Between the chest and pelvis of a toy robot shows a coloured band, and this is its rear half. It turns with the chest above a flat pelvis top, which is the datum for heights and must not be touched. The chest shells close round the band and take its outline with 0.15 mm of play; behind, their lower edge lies 6.5 mm up at the centre and 10.5 mm up 31 mm to each side. The band must not drop out.

Three things pass down through it: a collar of 17 mm diameter on the turning axis, a ball guide of 6.8 mm centred 21 mm to the robot's left, and a switch plunger of 2.4 mm, 14.4 mm behind the axis. Axis and ball guide lie in the seam between the band's halves. Above the band's floor stands the gearbox, its underside 2.1 mm up. The front half brings two round pegs, 2 mm across and 3 mm long, at 28.7 mm to each side and 12.3 mm up. It carries only its own weight. Yearly need: 100,000.

A band that widens upward cannot fall out of the chest that surrounds it. So this half grows from 53.8 mm wide at its foot to 67 mm at its top, 16 mm higher. The foot stands 0.75 mm above the pelvis.

It needs that height. The flanks lean 22.8° at the sides, so with 0.15 mm of play the band sinks 0.15 / sin 22.8° = 0.39 mm before the chest holds it. A foot 0.45 mm up, under a floor of full wall thickness, would keep only 0.06 mm, and 0.03 mm more play on each flank would let it rub on the pelvis. At 0.75 mm, 0.36 mm stays free when the band hangs. The floor's top can't rise with the foot, because the gearbox stands close above it, so the floor is 1.3 mm thick, enough for a band that carries only itself. The front half's designer is asked to raise that half's underside by the same 0.3 mm, to 0.75 mm.

It is moulded in coloured ABS with 1.6 mm walls, open at the top and closed below. The floor has half holes of 8.7 and 3.6 mm radius for collar and ball guide, and a slot 3.6 mm wide for the plunger. All three run out to the seam, so they form in the direction of the mould's opening and need no slides.

The pegs enter hexagonal holes, 1.94 mm across flats. Only the six flats touch the 2 mm peg, and they give a little, so the press fit tolerates more scatter than a round hole would. The halves then stay together without screws while the chest is closed round them.

The model, in CadQuery:

```python
"""Waist band rear, seen from behind and lying on its seam (z = 0).

y is the height, with the pelvis's flat top at y = 154; x runs to the robot's right from the turning axis, and z to the rear.
"""

import math
import cadquery as cq

WALL = 1.6
DRAFT = 1.0
PIN_DRAFT = 0.7
REACH = 60  # cutters and bosses run this far, past every shell
WAIST_Z = 154
BAND = [(154.45, -26.8, 26.8, 24), (160, -29, 29, 24.8), (170.7, -33.5, 33.5, 26)]
BAND_FULL, BAND_HOLE = 3.2, 8.7
BAND_FOOT = WAIST_Z + 0.75  # the underside: the band sinks 0.39 before the chest holds it, and must stay clear of the pelvis
BAND_PEGS, BAND_PEG_D = [(28.7, 166.3), (-28.7, 166.3)], 2
PRESS = 0.06
BALL_X = 21
BALL_GUIDE_R = 3.4
HOME_Y = 14.4
HOME_PIN_D = 2.4


def tan(degrees):
    return math.tan(math.radians(degrees))


def passed(places, s):
    """How many of the places lie at or before s."""
    return sum(place <= s for place in places)


def smoothed(rows, count=400):
    """Many rows on curves that pass through the given ones and never overshoot them."""
    steps = [math.hypot(b[0] - a[0], max(abs(b[1] - a[1]), abs(b[2] - a[2]))) for a, b in zip(rows, rows[1:])]
    rates = [[(v - u) / h for u, v in zip(a, b)] for a, b, h in zip(rows, rows[1:], steps)]
    slopes = [rates[0], *([2 * p * q / (p + q) if p * q > 0 else 0 for p, q in zip(a, b)] for a, b in zip(rates, rates[1:])), rates[-1]]
    run, out = [sum(steps[:k]) for k in range(len(steps) + 1)], []
    for i in range(count + 1):
        k = min(passed(run, run[-1] * i / count), len(steps)) - 1
        h = steps[k]
        t = (run[-1] * i / count - run[k]) / h
        blend = ((1 + 2 * t) * (1 - t) ** 2, t * (1 - t) ** 2 * h, t * t * (3 - 2 * t), t * t * (t - 1) * h)
        out.append([sum(w * v for w, v in zip(blend, column)) for column in zip(rows[k], slopes[k], rows[k + 1], slopes[k + 1])])
    return out


def arch(low, high, height, fullness, lean):
    """Poles of a convex arch from low to high. Fullness: 2 an ellipse, 6 nearly square."""
    poles = []
    for t in (0, 1 / 3, *range(1, 12), 12 - 1 / 3, 12):
        c, s = -math.cos(math.pi * t / 12), abs(math.sin(math.pi * t / 12))
        r = (abs(c) ** fullness + s**fullness) ** (-1 / fullness)
        poles.append((math.copysign(1, c) if min(t, 12 - t) < 1 else r * c, r * s if 0 < t < 12 else 0))
    crown, half = (poles[6][1] + 4 * poles[7][1] + poles[8][1]) / 6, (high - low) / 2
    return [(low + half + u * (half - min(lean * height, 0.4 * half) * v), height * v / crown) for u, v in poles]


def arch_wire(poles):
    """The cubic spline with these 15 poles and evenly spaced knots, closed along the seam."""
    p = [cq.Vector(*pole) for pole in poles]
    points = [
        p[0],
        p[1] * (3 / 12) + p[2] * (7 / 12) + p[3] * (2 / 12),
        *((p[i] + p[i + 1] * 4 + p[i + 2]) * (1 / 6) for i in range(2, 11)),
        p[11] * (2 / 12) + p[12] * (7 / 12) + p[13] * (3 / 12),
        p[14],
    ]
    tangents = [(p[1] - p[0]) * 3, (p[14] - p[13]) * 3]
    edge = cq.Edge.makeSpline(points, tangents=tangents, parameters=[float(i) for i in range(13)], scale=False)
    middle = (p[0] + p[14]) * 0.5
    return cq.Wire.assembleEdges([edge, cq.Edge.makeLine(p[14], middle), cq.Edge.makeLine(middle, p[0])])


def sculpt(rows, fullness, inset=0.0, sections=5):
    """Half of a flowing body, standing on z = 0. A row: place along it, from and to across it, its height.
    With an inset: the room inside, which runs out through the open top end."""
    fine = smoothed(rows)
    places = [row[0] for row in fine]
    first, last = places[0] + inset, places[-1] + (1 if inset else 0)

    def row_at(s):
        k = min(max(passed(places, s), 1), len(fine) - 1)
        t = min(max((s - places[k - 1]) / (places[k] - places[k - 1]), 0), 1)
        return [a + t * (b - a) for a, b in zip(fine[k - 1], fine[k])]

    wires = []
    for k in range(sections):
        share = (fine[round(k * (len(fine) - 1) / (sections - 1))][0] - places[0]) / (places[-1] - places[0])
        s = first + share * (last - first)
        rolled = [(row_at(s + inset * math.sin(a / 20)), inset * math.cos(a / 20)) for a in range(-31, 32)]
        low, high, height = (way * min(way * row[i] - d for row, d in rolled) for i, way in ((1, -1), (2, 1), (3, 1)))
        steep = min(max(abs(a - b) for a, b in zip(row_at(s - 1)[1:3], row_at(s + 1)[1:3])) / 2, 3)
        poles = arch(low, high, height, fullness, tan(1.3 * DRAFT) * (1 + steep))
        wires.append(arch_wire([(u, s + (1 - 2 * share) * tan(DRAFT) * z, z) for u, z in poles]))

    # The arched skin, with a flat seam and flat ends
    skin = cq.Workplane(obj=cq.Solid.makeLoft(wires)).faces("%BSPLINE").faces(">Z").val()
    rims = [e for e in skin.Edges() if e.Center().z < 0.01]
    arches = [e for e in skin.Edges() if e.Center().z >= 0.01]
    lines = [cq.Edge.makeLine(e.startPoint(), e.endPoint()) for e in arches]
    seam = cq.Face.makeFromWires(cq.Wire.assembleEdges([rims[0], lines[0], rims[1], lines[1]]))
    ends = [cq.Face.makeFromWires(cq.Wire.assembleEdges([e, line])) for e, line in zip(arches, lines)]
    return cq.Workplane(obj=cq.Solid.makeSolid(cq.Shell.makeShell([skin, seam, *ends])))


def peg_boss(x, y):
    """A round boss with a hexagonal hole, whose flats give when a peg is pressed in."""
    r = BAND_PEG_D / 2 + 1.2
    place = cq.Location(cq.Plane((x, y, 0), (0.8, 0.6, 0), (0, 0, 1)))
    boss = cq.Workplane(obj=cq.Solid.makeCone(r, r + REACH * tan(DRAFT), REACH).moved(place))
    flats = BAND_PEG_D - PRESS
    corners = 2 / math.sqrt(3)  # across corners, for 1 across flats
    seat = cq.Workplane("XY", origin=(x, y, 0)).polygon(6, flats * corners).extrude(2.6)
    depth = 25 - 2.6
    relief = (
        cq.Workplane("XY", origin=(x, y, 2.6))
        .polygon(6, flats * corners)
        .workplane(offset=depth)
        .polygon(6, (flats - 2 * depth * tan(PIN_DRAFT)) * corners)
        .loft(ruled=True)
    )
    return boss.cut(seat).cut(relief)


def upright(x, r):
    """A round bar along the waist axis, through the floor."""
    return cq.Workplane(cq.Plane((x, WAIST_Z - 1, 0), (0, 0, -1), (0, 1, 0))).circle(r).extrude(5)


# The room inside, around the bosses for the front half's pegs
room = sculpt(BAND, BAND_FULL, WALL)
for x, y in BAND_PEGS:
    room = room.cut(peg_boss(x, y))

# The slot for the switch's plunger
half = HOME_PIN_D / 2 + 0.6
slot_height = HOME_Y + half
narrowing = 2 * slot_height * tan(PIN_DRAFT)
slot = (
    cq.Workplane("XY", origin=(0, WAIST_Z + 1, 0))
    .rect(2 * half, 4)
    .workplane(offset=slot_height)
    .rect(2 * half - narrowing, 4 - narrowing)
    .loft(ruled=True)
)

# only the floor gets thinner
above_foot = (
    cq.Workplane(cq.Plane((0, BAND_FOOT, 0), (1, 0, 0), (0, 1, -tan(DRAFT))))
    .rect(4 * REACH, 4 * REACH)
    .extrude(REACH)
)

result = (
    sculpt(BAND, BAND_FULL)
    .intersect(above_foot)
    .cut(room)
    .cut(upright(0, BAND_HOLE))  # the collar
    .cut(upright(-BALL_X, BALL_GUIDE_R + 0.2))  # the ball's guide
    .cut(slot)
)
```
